Inner length of the suction-side skin of a 7.5 m wind turbine blade. Datum: rotor axis; r runs outward.

Outer shape is fixed: 230 mm round to r 950, blending by r 1,800 into a four-digit aerofoil of 440 mm chord, 160 mm thick, then tapering evenly toward 400 x 60 mm at r 7,400. Twist falls from 6° to 0 over that taper. The blade's axis lies at 30% chord, and this side takes 62% of the thickness.

Neighbours, all bonded with 0.2 mm of glue: an iron stub, 211.6 mm in diameter, r 700 to 945; the pressure-side skin at nose and tail; a spar inside, at 20 to 46% chord near the outer end; and the outer skin, 2.3 mm thick, which starts at r 3,980 and must lie flush.

Thrust is 3.3 kN per blade, centred at r 5,000. Rain and sun. 36 a year.

The skin must be thick at the round root, where all load enters the iron, and light further out, where the spar helps. A lay-up in an open mould allows that: epoxy with glass plies that drop off from 9 mm at r 950 to 2.3 mm at r 1,800. The mould gives the outer face its smooth shape, and the finished blade is painted.

At the stub the moment is 3.3 kN × 4.18 m = 13.8 kNm. Spread round a 105.8 mm radius and over 245 mm of glue, that is about 1.6 MPa of shear on average, low for epoxy. But the ends of a lap carry the most. At r 945 the moment is still 13.4 kNm, or 380 N on each millimetre of girth. Take 20 GPa for the laminate, so 180,000 N/mm for its 9 mm, and 4 and 1.2 GPa for laminate and glue in shear, which together give 1,090 N/mm³. Against the stiff iron the peak is then 380 × √(1,090 / 180,000), about 30 MPa. A good epoxy bears that once, but hardly through years of gusts, and a longer lap would not lower it. So the bond is not yet shown to be safe: before blades are built, a bonded root must pass a fatigue test, or the skin must be pinned to the stub as well.

The outer skin must lie flush, so this shell steps inward at its end. From r 3,950 to 3,980 the laminate joggles in by its own thickness and the glue's, 2.5 mm, and tongues run on to r 4,130, giving a 150 mm lap. There are two, at 4 to 19% and 52 to 85% of the way from nose to tail, which leaves the spar's place free between them.

The part in CadQuery (millimetres):

```python
"""Inner suction shell. The inner length steps inward into two tongues, one each side of the spar, and the outer length is bonded over them."""

import math
import cadquery as cq

ROTOR_R = 7500
GLUE = 0.2  # bond line
ROOT_D = 230
SHELL_START, ROOT_END, SHOULDER_R, TIP_START = 700, 950, 1800, 7400
SHELL_LAP = (3980, 4130)
JOGGLE, TONGUES = 30, ((0.04, 0.19), (0.52, 0.85))  # run of a step in the laminate; the lap's tongues as shares of the way from nose to tail
CHORD, THICKNESS, TWIST = (440, 400), (160, 60), 6  # at the shoulder and at the tip
PITCH_AXIS, SUCTION_SHARE = 0.3, 0.62  # of the chord; of the thickness
ROOT_SKIN, SKIN = 9, 2.3  # the laminate over the root, and from the shoulder on
CHORD_STEPS = [(1 - math.cos(k * math.pi / 14)) / 2 for k in range(15)]


def skin(r):
    """The laminate's thickness: plies drop off from the root to the shoulder."""
    return ROOT_SKIN + (SKIN - ROOT_SKIN) * min(max((r - ROOT_END) / (SHOULDER_R - ROOT_END), 0), 1)


def skin_point(r, side, depth, s):
    """A point at the share s of the chord, depth under the suction (side -1) or pressure (side 1) face. The round root blends into a four-digit aerofoil."""
    f = min(max((r - ROOT_END) / (SHOULDER_R - ROOT_END), 0), 1)
    blend = f * f * (3 - 2 * f)
    out = min(max((r - SHOULDER_R) / (TIP_START - SHOULDER_R), 0), 1)
    cap = math.sqrt(1 - 0.75 * (max(r - TIP_START, 0) / (ROTOR_R - TIP_START)) ** 2)

    def mix(root, foil):
        return root + (foil - root) * blend

    chord = mix(ROOT_D, CHORD[0] + (CHORD[1] - CHORD[0]) * out)
    thickness = mix(ROOT_D, THICKNESS[1] + (THICKNESS[0] - THICKNESS[1]) * (1 - out))
    round_form = 2 * math.sqrt(s * (1 - s))
    foil_form = 10 * (0.2969 * math.sqrt(s) - 0.126 * s - 0.3516 * s**2 + 0.2843 * s**3 - 0.1036 * s**4)
    height = thickness * mix(0.5, SUCTION_SHARE if side < 0 else 1 - SUCTION_SHARE) - depth
    x = depth - mix(0.5, PITCH_AXIS) * chord + (chord - depth * mix(2, 6)) * (0.5 + (s - 0.5) * cap)
    y = side * max(height * cap**2 * mix(round_form, 0.82 * foil_form + 0.18 * round_form), GLUE / 2)
    twist = math.radians(-TWIST * (1 - out))
    return cq.Vector(
        x * math.cos(twist) - y * math.sin(twist),
        x * math.sin(twist) + y * math.cos(twist),
        r,
    )


def skin_curve(r, side, depth):
    return cq.Edge.makeSpline(
        [skin_point(r, side, depth, s) for s in CHORD_STEPS],
        parameters=list(range(len(CHORD_STEPS))),
    )


def between(a, b):
    return cq.Wire.assembleEdges(
        [
            a,
            cq.Edge.makeLine(a.endPoint(), b.endPoint()),
            b,
            cq.Edge.makeLine(b.startPoint(), a.startPoint()),
        ]
    )


def blade_loft(body, section, start, end):
    """Lofts the round part, the shoulder and the aerofoil in turn onto the body, as far as they lie between start and end."""
    for a, b, steps in ((SHELL_START, ROOT_END, 1), (ROOT_END, SHOULDER_R, 6), (SHOULDER_R, TIP_START, 3)):
        a, b = max(a, start), min(b, end)
        if a < b:
            sections = [section(a + (b - a) * k / steps) for k in range(steps + 1)]
            body = body.union(cq.Solid.makeLoft(sections))
    return body


side = -1

joint, end = SHELL_LAP


def layer(r, depths, shares):
    curves = [skin_curve(r, side, depth) for depth in depths]
    return between(*(c.trim(c.paramAt(shares[0]), c.paramAt(shares[1])) for c in curves))


shell = blade_loft(
    cq.Workplane("XY"),
    lambda r: between(skin_curve(r, side, 0), skin_curve(r, side, skin(r))),
    SHELL_START,
    joint,
)
for shares in TONGUES:
    shell = blade_loft(shell, lambda r: layer(r, (skin(r) / 2, 2 * skin(r) + 2 * GLUE), shares), joint - JOGGLE, joint)
    shell = blade_loft(shell, lambda r: layer(r, (skin(r) + GLUE, 2 * skin(r) + GLUE), shares), joint, end)

result = shell
```
